This rod keeps a palletizing robot's wrist level. It runs beside the lower arm from a fixed pivot to a plate at the elbow, 945.0 mm from axis to axis; 500 a year.

Both pivots are alike. Measured outward from each pin's boss face, a washer of Ø76 fills 0 to 4, a sealed bearing of Ø62 outside lies from 10 to 33.8, and a second washer fills 40 to 44 under a cover. The pins are fixed, so the bearings' outer rings belong to the rod.

A fixed motor flange, which the rod sweeps past, reaches to 3 below the boss faces.

Count on 5 kN of push or pull, reversing at every cycle, at 0 to 45 °C with regular washing. The rod rides on the moving arm, so keep it light.

A slender rod in compression is a buckling question first. A bar 40 high and 30 thick, with flutes 4 deep on both sides, has a second moment of about 60,000 mm⁴ in its weaker direction. In aluminium it buckles at π² × 72,000 × 60,000 / 945² = 48 kN, nine times the load. Stress is low: about 6 MPa where the clamping holes pass the web.

That allows A356, sand-cast flat with a parting in the middle plane, and saves weight against iron.

The eyes are Ø92 and 36 wide, which fills the space between the washers. Each bearing is pressed in from the cover's side with 0.025 of interference, against a shoulder 6 from the back face. The bar is thinner than the eyes and passes the motor flange with 10 to spare.

Four 6.6 holes hold the casting on the mill's table while the eyes are faced and bored.

The model, in CadQuery:

```python
"""Lower link rod."""

import math
import cadquery as cq

LOWER_ARM = 945
DRAFT, LEAD_IN = 1.2, 0.8
WARM_FIT = 0.025
CLAMP_HOLE = 6.6  # holds a large casting on the mill's table
LINK_BEARING = (30, 62, 23.8)
EYE_RADIUS, EYE_HALF, WASHER = 46, 18, 4


def rod_plan(length, eye, half, neck, r=200):
    """The bar's outline: round ends, with flanks that run tangent into the neck."""
    slope = math.asin(eye / math.hypot(neck, half)) - math.atan2(half, neck)
    back = r * math.tan(slope / 2)
    x0, y0 = eye * math.sin(slope), eye * math.cos(slope)
    x1, y1 = neck - back * math.cos(slope), half + back * math.sin(slope)
    x2 = neck + back
    return (
        cq.Workplane("XY")
        .moveTo(x0, -y0)
        .lineTo(x1, -y1)
        .tangentArcPoint((x2, -half), relative=False)
        .lineTo(length - x2, -half)
        .tangentArcPoint((length - x1, -y1), relative=False)
        .lineTo(length - x0, -y0)
        .threePointArc((length + eye, 0), (length - x0, y0))
        .lineTo(length - x1, y1)
        .tangentArcPoint((length - x2, half), relative=False)
        .lineTo(x2, half)
        .tangentArcPoint((x1, y1), relative=False)
        .lineTo(x0, y0)
        .threePointArc((-eye, 0), (x0, -y0))
        .close()
    )


def link_eye():
    """The bearing seat of a rod's eye, and the smaller bore behind it."""
    back = WASHER + 2
    r, r_back = (LINK_BEARING[1] - WARM_FIT) / 2, 54 / 2
    return (
        cq.Workplane("XZ")
        .polyline([
            (0, -EYE_HALF),
            (r_back + LEAD_IN, -EYE_HALF),
            (r_back, -EYE_HALF + LEAD_IN),
            (r_back, -EYE_HALF + back),
            (r, -EYE_HALF + back),
            (r, EYE_HALF - LEAD_IN),
            (r + LEAD_IN, EYE_HALF),
            (0, EYE_HALF),
        ])
        .close()
        .revolve(360, (0, 0), (0, 1))
    )


def flute(a, b, r, half, depth):
    """The sunk panel on the underside of a bar, which with its twin leaves an I section."""
    return (
        cq.Workplane("XY", origin=((a + b) / 2, 0, -half - 1))
        .slot2D(b - a + 2 * r, 2 * r)
        .extrude(depth + 1, taper=8)
        .faces(">Z").edges().fillet(3)
    )


def rod_clamps(length):
    return (
        cq.Workplane("XY", origin=(0, 0, -16))
        .pushPoints([(x, 0) for x in (110, 135, length - 135, length - 110)])
        .circle(CLAMP_HOLE / 2)
        .extrude(32)
    )


def link_rod_skin(length):
    bar = (
        rod_plan(length, EYE_RADIUS - 4, 20, 95)
        .extrude(15, taper=DRAFT)
        .faces(">Z").edges().fillet(5)
    )
    for x in (0, length):
        bar = bar.union(
            cq.Workplane("XY", origin=(x, 0, 0)).circle(EYE_RADIUS).extrude(EYE_HALF, taper=DRAFT)
        )
    panel = flute(90, length - 90, 9, 15, 4)
    return bar.mirror("XY", union=True).cut(panel).cut(panel.mirror("XY"))


rod = (
    link_rod_skin(LOWER_ARM)
    .cut(rod_clamps(LOWER_ARM))
    .cut(link_eye())
    .cut(link_eye().translate((LOWER_ARM, 0, 0)))
)

result = rod
```
